- Keeps the two folded blades of a drone's propeller apart and still on the road. It is pushed on from the tips by hand and taken off before flight.
- Datum: midway between the blades, 123 mm from their tips.
- Blades: side by side, their middles 58 mm apart, both pitched 10° the same way. Here each is 46 mm wide and 3.1 mm thick, with a hollow underside (camber 5.5% of the width). Over 47 mm of length the width falls from 50 to 42 mm towards the tip. The last 21 mm of each blade curl down by 6 mm.
- The drone has six propellers. On every second arm they are mirrored, so both blades slope the other way; the same holder must fit them all.
- The arm's tube lies below, its top 54 mm under the blades.
- A strap 15 mm wide ties both blades down to the tube, its middle 59 mm from the datum towards the tips. It goes on after the holder and comes off before it.
- Load: the blades' own shaking in a van, and the pull of the strap, which draws them together; the holder must not scratch them or slip off.
- Sun, dust, wet hands; 0 to 45 °C.
- Some get lost, so it must be cheap.
- 18,000 a year.

Clean foam can't scratch a blade, and it grips without a catch. Grit caught in the slits can scratch, so the foam must be closed-cell, which doesn't soak it up, and dusty slits must be rinsed out. The holder is one block, press-moulded, 157 mm wide, 35 mm high and 47 mm along the blades.

Two slits, 48 x 3 mm, lie at the blades' 10° pitch. A blade 3.1 mm thick with about 2.5 mm of camber doesn't fit a straight 3 mm slit, so the foam has to bend round it, and that is the grip. At the root side the blade is also 2 mm wider than the slit, which stops the holder from creeping further on. On the way there, each slit has to open by about 6 mm more to pass the curled tip, so the foam must be soft; there is about 12 mm of it or more above and below to give way.

Between the slits, about 14 mm of foam keeps the blades from touching. The strap squeezes this foam, so a foam soft enough for the tips must also be tried with the strap on. About 25 mm outside them gives the hand something to pull, and each end is dished by 2.5 mm for fingers. The underside stays well clear of the arm's tube. The block fits either way up, but back to front its slits slope against the blades, which users must watch: from each arm to the next, the holder has to be turned round, since the blades slope the other way. An arrow towards the tips would thus be wrong on half of the arms.

CAD program (OpenSCAD, mm):

```openscad
// Foam holder. Lies on its side: the blades pass along z.

$fn = 96;
eps = 0.01;

DRAFT = 1;
HOLDER_L = 157;
HOLDER_W = 47;
HOLDER_H = 35;
HOLDER_CORNER = 1.5;
HOLDER_SLOT = [48, 3];  // each slit is narrower than the cambered blade
HOLDER_TILT = 10;
HOLDER_WEB = 11;
HOLDER_DISH = [2.5, 110];  // depth, radius

depth = HOLDER_DISH[0];
radius = HOLDER_DISH[1];

// Rounded block, widest at z = 0 and drafted towards both ends
module body() {
    end_corner = HOLDER_CORNER - HOLDER_W / 2 * tan(DRAFT);
    hull()
        for (x = [-1, 1], y = [-1, 1], side = [0, 1])
            translate([x * (HOLDER_L / 2 - HOLDER_CORNER), y * (HOLDER_H / 2 - HOLDER_CORNER), 0])
                mirror([0, 0, side])
                    cylinder(h = HOLDER_W / 2, r1 = HOLDER_CORNER, r2 = end_corner);
}

module slot(size) {
    hull()
        for (x = [-1, 1])
            translate([x * (size[0] - size[1]) / 2, 0])
                circle(d = size[1]);
}

difference() {
    body();

    for (x = [-1, 1])
        translate([x * (HOLDER_SLOT[0] + HOLDER_WEB) / 2, 0, 0])
            rotate([0, 0, -HOLDER_TILT])
                linear_extrude(height = HOLDER_W + 2 * eps, center = true)
                    slot(HOLDER_SLOT);

    for (x = [-1, 1])
        translate([x * (HOLDER_L / 2 + radius - depth), 0, 0])
            rotate([90, 0, 0])
                cylinder(h = 2 * HOLDER_H, r = radius, center = true, $fn = 720);
}
```
